Nine a year of these grip pads go on the lowest links of a drone's claws, where they press on bark with about 10 N and must not slip. The pad sits on a flat face of sanded PLA, held by silicone adhesive and centred 26 mm from the link's lower pivot; the face is free from 8 to 43 mm and is 22 mm wide at the middle. It also has to carry a touch electrode on its outermost surface: a copper square of 10 x 10 x 0.3 mm, with two headed pins on its back, 1 mm thick, 3.5 mm long and 2.4 mm across the head. The electrode's 1.5 mm lead drops straight into the link, 3 mm to one side of the pad's centre and 3 mm toward the fingertip. Bark is rough, curved and sometimes damp.

Grip on rough bark asks for something soft that follows the surface, so the pad is silicone. It is cast round its electrode and cured cold, which needs only a simple mould. The silicone closes round the heads of the two pins and holds the copper mechanically, since silicone bonds poorly to metal.

In plan the pad is an ellipse of 32 x 21.6 mm. It covers the link from 10 to 42 mm above the lower pivot and stays inside the face at its widest point. It is 8 mm high and domed, so a branch can meet it at a slant without catching an edge. The dome is cut flat at the top, leaving a crown of about 22 x 15 mm. That holds the square electrode flush, with silicone all round it to do the gripping. A 2 mm hole takes the lead straight down.

CAD program (CadQuery, mm):

```python
"""Base pad. The origin is the pad's centre on the link's face, 26 mm from the lower pivot; z points out of the face and -y to the fingertip."""

import math
import cadquery as cq

PAD_H, PAD_DOME = 8, 11
BASE_PAD = (26, 32, 21.6)
FOIL, FOIL_T = 10, 0.3
LEAD_AT = (-3, 3)
LEAD_HOLE = 2
ANCHORS, ANCHOR_D, ANCHOR_L, ANCHOR_HEAD = [(3.5, -1), (-1, 3.5)], 1, 3.5, (2.4, 0.6)  # pins on the foil's back, cast in


def pad_skin(size):
    """Half an ellipsoid on z = 0, its crown cut flat."""
    _, length, width = size
    skin = cq.Workplane("XY")
    for k in range(5):
        z = PAD_H * k / 4
        shrink = math.sqrt(1 - (z / PAD_DOME) ** 2)
        skin = skin.workplane(offset=PAD_H / 4 if k else 0).ellipse(width / 2 * shrink, length / 2 * shrink)
    return skin.loft()


def make_anchor_pin():
    """Hangs from z = 0, head down."""
    shank = cq.Workplane("XY").circle(ANCHOR_D / 2).extrude(-ANCHOR_L)
    head = cq.Workplane("XY", origin=(0, 0, -ANCHOR_L)).circle(ANCHOR_HEAD[0] / 2).extrude(ANCHOR_HEAD[1])
    return shank.union(head)


size = BASE_PAD

pin = make_anchor_pin()
foil = cq.Workplane("XY", origin=(0, 0, PAD_H - FOIL_T)).rect(FOIL, FOIL).extrude(FOIL_T)
lead = cq.Workplane("XY").moveTo(LEAD_AT[0], -LEAD_AT[1]).circle(LEAD_HOLE / 2).extrude(PAD_H)

pad = pad_skin(size).cut(foil).cut(lead)
for x, y in ANCHORS:
    pad = pad.cut(pin.translate((x, y, PAD_H - FOIL_T)))

result = pad
```
